- Holds two mirror motors and a lens in line, so that a laser beam can be steered over the soil from a field robot.
- Datum: middle of the second mirror; z up.
- A 14 mm beam arrives along −y at x −30, z 0, through a tube with a 24 mm spigot.
- First motor: axis vertical at x −30, y 0; its shoulder rests at z 45. Second: axis along y at x 0, z 0; its shoulder rests at y −56.
- Both have 25 mm bodies, 25 mm long. They go in with their mirrors on (23.5 mm wide; 20 and 34 mm long), are turned to zero, then held.
- Each mirror swings the beam ±14°.
- Lens mount: at z −30, three M4 on a 102 mm circle.
- Carrier plate: at z 45, four M6 at x and y ±44.
- Dusty surroundings; 160 a year.

A mirror that is tilted by 1 mrad moves the spot 2 mm on soil a metre away. Brackets screwed together would add up such errors, so all seats are cut in one block of 6061, 112 × 112 × 75 mm. It is light and mills fast.

The motor bores are 25 mm, which also lets the 23.5 mm mirrors through. They leave 27 and 32 mm of solid seat for bodies 25 mm long. A radial M6 set screw holds each motor once it is zeroed.

A pocket from below, 72 × 48 mm and 48 mm deep, gives the mirrors room. Its width follows the beam. At the lower face the beam's edge is 60 × tan 14° + 7 = 22 mm off the axis, and the wall stands at 24. The corners have a 9 mm radius, so a stout cutter can reach the floor.

The block stays closed except where motors, tube and lens plug it, which keeps dust off the mirrors.

The model, in CadQuery:

```python
"""Scan block."""

import math
import cadquery as cq

DRILL_POINT = 0.3  # length of a 118 degree point, in diameters
PITCH = {3: 0.5, 4: 0.7, 5: 0.8, 6: 1, 8: 1.25, 10: 1.5, 12: 1.75, 16: 2}
MIRROR_GAP = 30
BLOCK, BLOCK_LOW, BLOCK_TOP = 112, -30, 45
ROOM_X, ROOM_L, ROOM_W, ROOM_TOP, ROOM_R = -12, 72, 48, 18, 9
GALVO_D = 25
GALVO_GRIP = (32, 40)
BEAM_BORE = 24
BLOCK_SCREWS, LENS_PCD = [(x, y) for x in (-44, 44) for y in (-44, 44)], 102
CENTRE = [(0, 0)]


def polar(r, degrees):
    return r * math.cos(math.radians(degrees)), r * math.sin(math.radians(degrees))


def bolt_circle(pcd, count, start=0):
    return [polar(pcd / 2, start + 360 * k / count) for k in range(count)]


def top(z):
    """A face that looks up."""
    return cq.Workplane("XY", origin=(0, 0, z))


def under(z):
    """A face that looks down; its y runs the other way."""
    return cq.Workplane(cq.Plane((0, 0, z), (1, 0, 0), (0, 0, -1)))


def drill(body, face, spots, d, depth):
    return body.cut(face.pushPoints(spots).circle(d / 2).extrude(-depth))


def tap(body, face, spots, d, depth):
    """Blind threads, drilled three pitches deeper."""
    core = round(d - PITCH[d], 1)
    deep = depth + 3 * PITCH[d]
    tool = (
        cq.Workplane("XZ")
        .polyline([
            (0, 0),
            (d / 2, 0),
            (d / 2, -depth),
            (core / 2, -depth),
            (core / 2, -deep),
            (0, -deep - DRILL_POINT * core),
        ])
        .close()
        .revolve(360, (0, 0, 0), (0, 1, 0))
        .val()
    )
    return body.cut(face.pushPoints(spots).eachpoint(lambda loc: tool.moved(loc), useLocalCoordinates=True))


GALVO_SET_SCREWS = [
    cq.Workplane(cq.Plane((-BLOCK / 2, 0, GALVO_GRIP[0]), (0, 1, 0), (-1, 0, 0))),
    cq.Workplane(cq.Plane((0, -GALVO_GRIP[1], BLOCK_LOW), (1, 0, 0), (0, 0, -1))),
]
LENS_SCREWS = bolt_circle(LENS_PCD, 3)

room = (
    top(BLOCK_LOW)
    .center(ROOM_X, 0)
    .rect(ROOM_L, ROOM_W)
    .extrude(ROOM_TOP - BLOCK_LOW)
    .edges("|Z")
    .fillet(ROOM_R)
)

block = top(BLOCK_LOW).rect(BLOCK, BLOCK).extrude(BLOCK_TOP - BLOCK_LOW).cut(room)
block = drill(block, top(BLOCK_TOP), [(-MIRROR_GAP, 0)], GALVO_D, BLOCK_TOP)
block = drill(block, cq.Workplane("XZ", origin=(0, -BLOCK / 2, 0)), CENTRE, GALVO_D, BLOCK / 2)
block = drill(block, cq.Workplane("ZX", origin=(0, BLOCK / 2, 0)), [(0, -MIRROR_GAP)], BEAM_BORE, BLOCK / 2)
for face in GALVO_SET_SCREWS:
    block = drill(block, face, CENTRE, 6, 24)
block = tap(block, top(BLOCK_TOP), BLOCK_SCREWS, 6, 12)
block = tap(block, under(BLOCK_LOW), LENS_SCREWS, 4, 12)

result = block
```
